A flat vacuum chamber in a window cleaning robot needs a seal between its wall and its lid.

The wall is 1.5 mm thick. Measured from the chamber's centre, its middle line runs straight at y ±23 and closes at each end along an arc of radius 32.3 about (±75, 0), bulging into the chamber. The corners are rounded to a radius of 2.6 on the middle line. The lid is flat there and lies 1.4 mm above the wall's top edge. Both are moulded plastic, so expect a few tenths of unevenness.

The chamber runs at 2,800 Pa below the air outside. Screw bosses stand beyond the straight sides, and nothing may come further out than y ±26. Beyond each end arc stands the round wall of a gear case, of outside radius 29.8 about the same (±75, 0), which rises to the lid. A 1.3 mm hole to the pressure sensor opens in the lid at (-42, 13). The joint is opened only for repair. Air inside is damp and a little dusty. We need 100,000 a year, and the seal must stay in place while the lid is turned over and lowered.

The gap is small and uneven and the pressure low, so a soft closed-cell foam, such as EPDM, seals it without loading the lid. Open cells, squeezed this little, would let air through and soak up the damp. I choose 2 mm foam: in the 1.4 mm gap it is squeezed by 0.6 mm, or 30 %, which leaves some squeeze where the gap is a few tenths wider.

The strip is 4 mm wide on the wall's middle line. That leaves 1.25 mm on each side of the 1.5 mm wall, and its outer edge at y ±25 stays clear of the bosses. The ends allow less misplacement: there the strip runs from radius 30.3 to 34.3, which is 0.5 mm from the gear cases and 0.5 mm from the sensor's hole. Further off, it would be pinched between a gear case and the lid, or begin to cover the hole, so it is laid in a jig that holds it within 0.5 mm.

It is cut as one closed loop on a steel-rule die, so there is no butt joint to leak. The foam is self-adhesive and goes on the lid, where it stays during assembly.

The part in build123d (millimetres):

```python
"""Chamber gasket. Closed-cell foam, stuck under the chamber's lid; drawn unsqueezed."""

from build123d import *

WHEEL_X = 75  # centre of each end arc from the chamber's centre
CHAMBER_HALF = 23
CHAMBER_R = 32.3
GASKET_WIDE, GASKET_T = 4, 2


def chamber_plan(grow):
    """The area within the wall's middle line, larger by grow all round."""
    with BuildSketch() as plan:
        Rectangle(2 * WHEEL_X, 2 * (CHAMBER_HALF + grow))
        with Locations((-WHEEL_X, 0), (WHEEL_X, 0)):
            Circle(CHAMBER_R - grow, mode=Mode.SUBTRACT)
        fillet(plan.vertices(), 2.6 + grow)
    return plan.sketch


with BuildPart() as gasket:
    with BuildSketch():
        add(chamber_plan(GASKET_WIDE / 2))
        add(chamber_plan(-GASKET_WIDE / 2), mode=Mode.SUBTRACT)
    extrude(amount=GASKET_T)

result = gasket.part
```
